- Each chiller has two, one above a bank of four Peltier modules and one turned over below a second bank. 6,000 a year.
- Each sheds about 315 W into 100 m3/h of room air at 25 C and should stay near 55 C.
- Datum: centre of the module face; x along the air, z away from the modules.
- Modules: 40 x 40 mm at (±22.5, ±22.5), greased.
- Six M4 x 45 screws at 1.5 kN each pull the two sinks together, at x ±50, y 0 and ±36. Three enter from above along one side and three from below along the other. Under their heads are insulating washers with 4.9 mm sleeves.
- Duct walls at y ±61.3 hold the sink by M3 screws at x ±30, z 6. M4 sensor studs, 6 mm long, enter the front end at x ±14, z 6.
- Room: a baffle at z 107.5; a filter at x -54.

To shed 315 W at 55 C into air that averages about 30 C, the sink needs a lot of surface. It has 45 fins, 88 mm long, 95 mm high and 0.8 mm thick, at 2.7 mm pitch. That is 0.75 m2, so 315 / (0.75 x 25) = 17 W/m2K is enough on average.

The gaps are 1.9 mm wide and 95 mm deep, too narrow for an extrusion die. The fins are skived from a sawn block of 6063 aluminium, which leaves no joint between fin and base. The module face and holes are then machined.

Ears 11 mm thick carry the clamp screws. One ear has M4 threads and the other 5 mm clear holes for the washers' sleeves. Turned over, the same sink fits the other side of the stack. Three screws pull 4,500 N at 6 mm from the fins' ends, and the ear sees 4,500 x 6 / (120 x 11² / 6) = 11 MPa. The fins run from ear to ear and stiffen the 12 mm base over the modules.

The model, in CadQuery:

```python
"""Heat sink. One ear is tapped and the other clear, so that the same sink serves above and below."""

import cadquery as cq

SIDES = (-1, 1)
SINK_W, SINK_L, SINK_T, EAR_T, EAR_RELIEF = 108, 122, 12, 11, 1
FIN_L, FIN_T, FIN_H, FIN_PITCH, FINS = 88, 0.8, 95, 2.7, 45
CLAMP_X, CLAMP_YS, SINK_SCREW_X, PROBE_X = 50, (-36, 0, 36), 30, 14
SINK_TAPS = [*[(u * SINK_SCREW_X, s, 3, 2.5) for u in SIDES for s in SIDES], *[(u * PROBE_X, 1, 4, 3.3) for u in SIDES]]

ears = cq.Workplane("XY").rect(SINK_W, SINK_L - 2 * EAR_RELIEF).extrude(EAR_T)
base = cq.Workplane("XY").rect(FIN_L, SINK_L).extrude(SINK_T)
fins = (
    cq.Workplane("XY", origin=(0, 0, SINK_T))
    .rarray(1, FIN_PITCH, 1, FINS)
    .rect(FIN_L, FIN_T)
    .extrude(FIN_H)
)
result = ears.union(base).union(fins)

for s, d in ((1, 4), (-1, 5)):
    holes = cq.Workplane("XY").pushPoints([(s * CLAMP_X, y) for y in CLAMP_YS]).circle(d / 2).extrude(EAR_T)
    result = result.cut(holes)

for x, s, size, drill in SINK_TAPS:
    side = cq.Plane(origin=(x, s * SINK_L / 2, SINK_T / 2), xDir=(1, 0, 0), normal=(0, s, 0))
    tap = (
        cq.Workplane(side).circle(size / 2).extrude(-8)
        .union(cq.Workplane(side).circle(drill / 2).extrude(-11))
    )
    result = result.cut(tap)
```
